Customers bolt their tools to this part, the last turning piece of a robot arm, and change them often. Its face follows ISO 9409-1-31.5-4-M5: a 40 mm h8 spigot, a 20 mm H7 recess, and on a 31.5 mm circle four M5 at 45° and a 5 mm pin hole at 0°, for tools with a 5 mm deep recess and a pin 12 mm long that stands 3.5 mm proud. Behind that face, the gear's 54 mm output ends at 12 mm with eight M3 threads on a 47 mm circle, and a fixed ring ends at 15 mm, with a 3 mm key slot at 0°, from radius 29.5 mm outward, that this part must match for zeroing; the load is 6 kg, 50 mm ahead and 50 mm aside, with up to 23 N m of torque, and 1,200 are needed yearly.

Frequent tool changes wear threads, so the flange is C45 rather than aluminium. It is turned, drilled, tapped, reamed, milled for the key and blackened.

The M5 threads run through the full 12 mm. The pin hole is blind, 8.5 mm deep, so the pin can't be driven through into the gear.

The spigot is 6 mm high. Tools are recessed 5 mm, so they seat on its end face and stay 1 mm off the disc behind. That disc is 64 mm across and carries the eight M3 to the gear. Their heads are sunk flush, in counterbores that pass the spigot by 0.5 mm. They hold 8 × 3.9 kN × 0.1 × 23.5 mm = 73 N m, against 23.

A 54 mm recess, 2 mm deep, centres the flange on the gear's output, and its rim runs 1 mm clear of the fixed ring. A 3 mm slot in the rim takes the zeroing key.

CAD program (build123d, mm):

```python
"""Tool flange."""

import math
from collections import namedtuple
from build123d import *

HAND_L = 75  # wrist centre to the flange face
FRONT = (1, 0, 0)
RIGHT = (0, -1, 0)
UP = (0, 0, 1)
LEAD = 0.5  # lead-in chamfers
PITCH = {2.5: 0.45, 3: 0.5, 4: 0.7, 5: 0.8, 6: 1, 8: 1.25, 10: 1.5}
CLEAR = {2.5: 2.9, 3: 3.4, 4: 4.5, 5: 5.5, 6: 6.6, 8: 9, 10: 11}
J6_KEY = 3
J6_KEY_R = 31
WRIST_NOSE = 41
FLANGE_D, FLANGE_T = 64, 6
ISO_PCD, ISO_SPIGOT, ISO_RECESS, ISO_PIN = 31.5, 40, 20, 5  # ISO 9409-1-31.5-4-M5
ISO_FIT = 0.02  # to the middle of h8 on the spigot, and of H8 in the tool's recess
MOUNTING = "size ratio rated peak  od flange pcd n m  body  out out_d out_pcd out_n out_m  hub_t out_screw "
Reducer = namedtuple("Reducer", MOUNTING + "lid bore in_d in_pcd grams kind")
SIZE14 = Reducer(14, 50, 7, 23, 73, 12, 65, 8, 3, 55, 10, 54, 47, 8, 3, 3, 8, lid=10, bore=8, in_d=33.8, in_pcd=46, grams=520, kind="high-torque")
OUT_PILOT = 2
TOOL_PIN_L, TOOL_PIN_OUT = 12, 3.5  # the spigot centres the tool before the pin enters; the floors of its hole and of the tool's slot keep the pin in


def polar(r, angle):
    return r * math.cos(math.radians(angle)), r * math.sin(math.radians(angle))


def ring(pcd, n, start=0.0):
    return [polar(pcd / 2, start + 360 * k / n) for k in range(n)]


def face_at(way, at):
    """A face that looks along way, at that coordinate. Places on it are (x, y), (x, z) or (y, z) of the part."""
    return {UP: Plane.XY.offset(at), RIGHT: Plane.XZ.offset(-at), FRONT: Plane.YZ.offset(at)}[way]


def outline(circles, inset=0.0):
    """Circles (x, y, r), taken counter-clockwise and joined by tangents. A negative r is a hollow."""
    rounds = [(Vector(x, y), r - inset) for x, y, r in circles]
    pairs = list(zip(rounds, rounds[1:] + rounds[:1]))
    out = [(b - a).normalized().rotate(Axis.Z, -math.degrees(math.acos((ra - rb) / (b - a).length))) for (a, ra), (b, rb) in pairs]
    edges = []
    for k, ((a, ra), (b, rb)) in enumerate(pairs):
        edges.append(Edge.make_tangent_arc(a + out[k - 1] * ra, out[k - 1].rotate(Axis.Z, 90), a + out[k] * ra))
        edges.append(Edge.make_line(a + out[k] * ra, b + out[k] * rb))
    return Wire(edges)


def rounded(points, r):
    return [(x, y, r) for x, y in points]


def prism(circles, plane, length, inset=0.0):
    return Solid.extrude(Face(plane * outline(circles, inset)), plane.z_dir * length)


def stepped(z, steps, inside=False, lead=LEAD):
    """A turned profile (r, z) from z through steps (diameter, up to z), with a chamfer on each corner that stands out."""
    way, points = -1 if inside else 1, []
    for k, (d, to) in enumerate(steps):
        r = d / 2
        first = k == 0 or way * (d - steps[k - 1][0]) > 2 * lead
        last = k == len(steps) - 1 or way * (d - steps[k + 1][0]) > 2 * lead
        points += [(r - way * lead, z), (r, z + lead)] if first else [(r, z)]
        points += [(r, to - lead), (r - way * lead, to)] if last else [(r, to)]
        z = to
    return points


def turned(outer, inner=None):
    """The solid between two profiles (r, z)."""
    inner = inner or [(0, outer[0][1]), (0, outer[-1][1])]
    return Solid.revolve(Face(Wire.make_polygon([(r, 0, z) for r, z in [*outer, *inner[::-1]]])), 360, Axis.Z)


Cut = namedtuple("Cut", "name kind way spots size depth through")


def cut(name, kind, plane, places, size, depth, behind=False, through=False):
    """A feature at places on a plane; the tool comes from the side that the plane looks to, or from behind it."""
    return Cut(name, kind, plane.z_dir * (-1 if behind else 1), [plane.from_local_coords(p) for p in places], size, depth, through)


def tap_drill(feature):
    """Diameter and depth of the hole under a thread."""
    pitch = PITCH[feature.size]
    return feature.size - pitch, feature.depth + (0 if feature.through else 2 * pitch)


def cutter(feature):
    """What a feature takes away."""
    _, kind, way, spots, size, depth, through = feature
    if kind in ("face", "pad"):  # spots are corner centres, size their radius
        plane = Plane(spots[0], z_dir=(spots[1] - spots[0]).cross(spots[2] - spots[1]))
        flat = [tuple(plane.to_local_coords(s))[:2] for s in spots]
        return [Solid.extrude(Face(plane * outline(rounded(flat, size))), way * depth)]
    r = size / 2
    if kind == "slot":
        along = spots[1] - spots[0]
        return [prism([(0, 0, r), (along.length, 0, r)], Plane(spots[0], along, way), depth)]
    if kind == "oblong":
        along = spots[1] - spots[0]
        ends, floor = [(0, 0, r), (along.length, 0, r)], Plane(spots[0], along, way)
        mouth = prism(ends, floor.offset(depth - LEAD), 2 * LEAD, -LEAD)
        return [prism(ends, floor, depth - LEAD) + mouth.chamfer(LEAD, None, mouth.edges().group_by(Axis(spots[0], way))[0])]
    if kind == "groove":
        x, _, z = spots[0]
        return [Plane((0, 0, z), z_dir=way) * turned(*[[(x + s * r, 0), (x + s * r, depth)] for s in (1, -1)])]
    if kind == "bore":
        profile = [(r, 0), (r, depth - LEAD), (r + LEAD, depth)]
    elif kind in ("pocket", "seat", "spot"):
        profile = [(r, 0), (r, depth)]
    elif kind == "tap" and not through:
        core, deep = tap_drill(feature)
        profile = [(core / 2, -deep), (core / 2, -depth), (r, -depth), (r, 0)]
    elif kind == "ream" and not through:
        profile = [(r - 0.1, -depth - 0.6), (r - 0.1, -depth), (r, -depth), (r, 0)]
    else:
        profile = [(r, -depth), (r, 0)]
    return [Plane(s, z_dir=way) * turned(profile) for s in spots]


def machine(features):
    """Takes the features off the part that is being built, one after the other."""
    for feature in features:
        add(cutter(feature), mode=Mode.SUBTRACT)


def output_holes(unit):
    return ring(unit.out_pcd, unit.out_n)


Turned = namedtuple("Turned", "outer inner cuts fillets", defaults=[()])
FLANGE_L = HAND_L - WRIST_NOSE - SIZE14.flange - SIZE14.out
FLANGE_SEAT = SIZE14.hub_t - FLANGE_L
ISO_SCREWS, ISO_PIN_AT = ring(ISO_PCD, 4, 45), [(ISO_PCD / 2, 0)]
TOOL_FLANGE = Turned(stepped(-FLANGE_L - OUT_PILOT, [(FLANGE_D, FLANGE_T - FLANGE_L), (ISO_SPIGOT - ISO_FIT, 0)]),
                     stepped(-FLANGE_L - OUT_PILOT, [(SIZE14.out_d, -FLANGE_L), (ISO_RECESS, 0)], inside=True),
                     [cut("screw heads", "spot", face_at(UP, FLANGE_SEAT), output_holes(SIZE14), 6, 3),
                      cut("output screws", "drill", face_at(UP, FLANGE_SEAT), output_holes(SIZE14), CLEAR[3], 3, through=True),
                      cut("tool screws", "tap", Plane.XY, ISO_SCREWS, 5, FLANGE_L, through=True),
                      cut("tool pin", "ream", Plane.XY, ISO_PIN_AT, ISO_PIN, TOOL_PIN_L - TOOL_PIN_OUT),
                      cut("J6 zeroing slot", "slot", face_at(UP, -FLANGE_L - OUT_PILOT - 0.2), [(FLANGE_D / 2 + J6_KEY, 0), (J6_KEY_R, 0)], J6_KEY, FLANGE_T + OUT_PILOT + 0.2)])
piece = TOOL_FLANGE

with BuildPart() as part:
    with BuildSketch(Plane.XZ) as profile:
        with BuildLine():
            Polyline(*piece.outer, *piece.inner[::-1], close=True)
        make_face()
        for corner, radius in piece.fillets:
            fillet(profile.vertices().sort_by_distance(corner)[0], radius)
    revolve(axis=Axis.Z)
    machine(piece.cuts)

result = part.part
```
